A control desk's door of about 7 kg hangs on two upright pins, one at the top and one at the bottom. Each pin is a shoulder screw with a 6 mm shoulder and an M5 thread that ends 9.5 mm beyond it. The shoulder passes through a 6.1 mm hole in a flange of the door frame, which is only 1.5 mm sheet. Behind that flange something must take the thread and give the shoulder a firm stop. The desk's outer skin runs parallel to the pin, 7.5 mm from its axis. The pins are fitted from inside once the desk has been coated. Two go into each desk, so 600 a year.

Sheet of 1.5 mm gives an M5 thread less than two turns, so the frame needs a solid piece behind it. A short length of round S235 bar is enough: sawn off, tapped through and welded to the flange before the desk is coated.

It is 14 mm in diameter. That leaves 0.5 mm to the desk's skin and gives the weld a shoulder to run round, except on the side that faces the skin: a bead there would strike it and hold the frame off, so that side stays unwelded. It is 10 mm long, so the whole 9.5 mm of the screw's thread stays inside.

The thread runs right through, which is simple to tap and lets coating residue be pushed out at the far end. The tap for that goes in through the flange's hole, as the far end stands only about 16 mm from the desk's folded edge. The end face lies on the flange and stops the pin's shoulder. The screw can therefore be tightened hard while the door still turns freely. The flange's own hole guides the shoulder sideways.

CAD program (FreeCAD, mm):

```python
"""Hinge boss. Welded behind the frame's flange, it carries the door's pin."""

import FreeCAD as App
import Part
from FreeCAD import Vector

HINGE_BOSS = (14, 10)
HINGE_THREAD = 5

base = Vector(0, 0, -HINGE_BOSS[1])
boss = Part.makeCylinder(HINGE_BOSS[0] / 2, HINGE_BOSS[1], base)
boss = boss.cut(Part.makeCylinder(HINGE_THREAD / 2, HINGE_BOSS[1], base))

result = boss
Part.show(result)
```
